On the right side of a drive unit, a wheel arm pivots on a 32 mm sleeve. Its case forms the upper half of the bearing; we need the lower half, which also limits how far the wheel drops.

From the floor under the unit's centre (x ahead, y left, z up), the sleeve's axis runs along y at x 60, z 36, from y −93 to −126. The case's flat face is at z 36, with pilot holes for 2.9 mm screws at (83, −121), (83, −104) and (36.5, −96.5). Keep x 73.5 to 90 open between y −93 and −99 from z 33 up, for a switch finger on the sleeve that rises as the wheel drops.

A lug under the sleeve, 3 mm thick and 5 wide at y −103.5, reaches 22 mm from the axis. With the wheel up it leans 13° forward of straight down. It must stop after swinging 26° further forward, with about 16 N. The bearing takes 85 N downward. A bottom cover lies at z 12. Eight a year.

I use the arm's own lug as the drop stop, so no separate stop is needed. A collar 8 mm wide surrounds it, with a slot 3.3 mm wide. The slot's front end meets the lug after exactly 26°, and its rear leaves the lug free with the wheel up. The slot is open below, so dirt falls out. The collar's 21.8 mm radius ends at z 14.2, 2.2 mm above the bottom cover.

The rest is a half shell with a 32.3 mm bore and a wall just under 3 mm. It hangs from a 3 mm flange with holes at the three screws, which share the 85 N. A pocket 6 mm wide in the collar clears the nearest screw's head and a driver. The flange is cut away where the switch finger moves.

Sintered PA12 forms shell, collar and slot together, and runs on the sleeve without a liner.

The part in CadQuery (millimetres):

```python
"""Right module cap."""

import math
import cadquery as cq

CLEAR = {2.2: 2.5, 2.5: 2.7, 2.9: 3.2, 3: 3.4, 4: 4.5, 5: 5.5}  # clearance holes
WHEEL_D = 72
WHEEL_W = 16
TRACK = 235
PINION_TEETH = 12
GEAR_TEETH = 48
FIRST_MODULE, MODULE = 0.6, 0.7
FIRST_X = -FIRST_MODULE * (PINION_TEETH + GEAR_TEETH) / 2  # the gears' axes along the arm, from the pivot
SECOND_X = FIRST_X - MODULE * (PINION_TEETH + GEAR_TEETH) / 2
AXLE_X = SECOND_X - MODULE * (PINION_TEETH + GEAR_TEETH) / 2
PIVOT_X, PIVOT_Z, ARM_Y, DROP = -AXLE_X, WHEEL_D / 2, TRACK / 2 + WHEEL_W / 2 + 1, 26
SLEEVE_D = 32
SLEEVE_L = 33.5
PIVOT_PLAY = 0.3
LUG_R = 19.3
LUG_LEAN = 13
LUG_Y = 103.5
LUG_T = 3
CASE_X, CASE_Y = (40.5, 87), (ARM_Y - SLEEVE_L, ARM_Y - 0.5)
CAP_SCREWS = [(83, 121), (83, 104), (36.5, 96.5)]
SWITCH_WALL_Y = 99


def polar(r, degrees):
    return r * math.cos(math.radians(degrees)), r * math.sin(math.radians(degrees))


def about(middle, size):
    return middle - size / 2, middle + size / 2


def block(x, y, z):
    """A box between the spans x, y and z."""
    return cq.Workplane("XY", origin=(sum(x) / 2, sum(y) / 2, sum(z) / 2)).box(
        abs(x[1] - x[0]), abs(y[1] - y[0]), abs(z[1] - z[0])
    )


def posts(points, d, z):
    """Upright bosses, or holes, over the span z."""
    return cq.Workplane("XY", origin=(0, 0, z[0])).pushPoints(points).circle(d / 2).extrude(z[1] - z[0])


def pivot(y):
    """The plane across the pivot at y: x forward, y up."""
    return cq.Workplane("XZ", origin=(PIVOT_X, y, PIVOT_Z))


def make_left_module_cap():
    flange = (PIVOT_Z - 3, PIVOT_Z)
    case_middle = sum(CASE_Y) / 2
    cap = (
        pivot(case_middle)
        .circle(SLEEVE_D / 2 + 3)
        .extrude((CASE_Y[1] - CASE_Y[0]) / 2, both=True)
        .union(pivot(LUG_Y).circle(LUG_R + 2.5).extrude((LUG_T + 5) / 2, both=True))
        .cut(block((0, 100), (0, 200), (PIVOT_Z, 100)))
        .union(block(CASE_X, CASE_Y, flange))
        .union(posts(CAP_SCREWS[2:], 7, flange))
        .union(block((CAP_SCREWS[2][0], CASE_X[0]), about(CAP_SCREWS[2][1], 7), flange))
        .cut(block((73.5, 90), (CASE_Y[0], SWITCH_WALL_Y), flange))
        .cut(pivot(case_middle).circle((SLEEVE_D + PIVOT_PLAY) / 2).extrude(20, both=True))
    )

    # the lower lug runs in this slot, whose front end stops the drop
    slot_half = (LUG_T + PIVOT_PLAY) / 2
    front = LUG_LEAN + DROP - 90
    sweep = (
        pivot(LUG_Y)
        .polyline([(0, 0), polar(30, LUG_LEAN - 105), polar(30, front)])
        .close()
        .extrude(slot_half, both=True)
    )
    stop = (
        pivot(LUG_Y)
        .transformed(offset=(*polar(LUG_R, front), 0), rotate=(0, 0, front))
        .rect(16, 5)
        .extrude(slot_half, both=True)
    )

    return (
        cap.cut(sweep)
        .cut(stop)
        .cut(posts(CAP_SCREWS, 6, (10, flange[0])))
        .cut(posts(CAP_SCREWS, CLEAR[2.9], flange))
    )


result = make_left_module_cap().mirror("XZ")
```
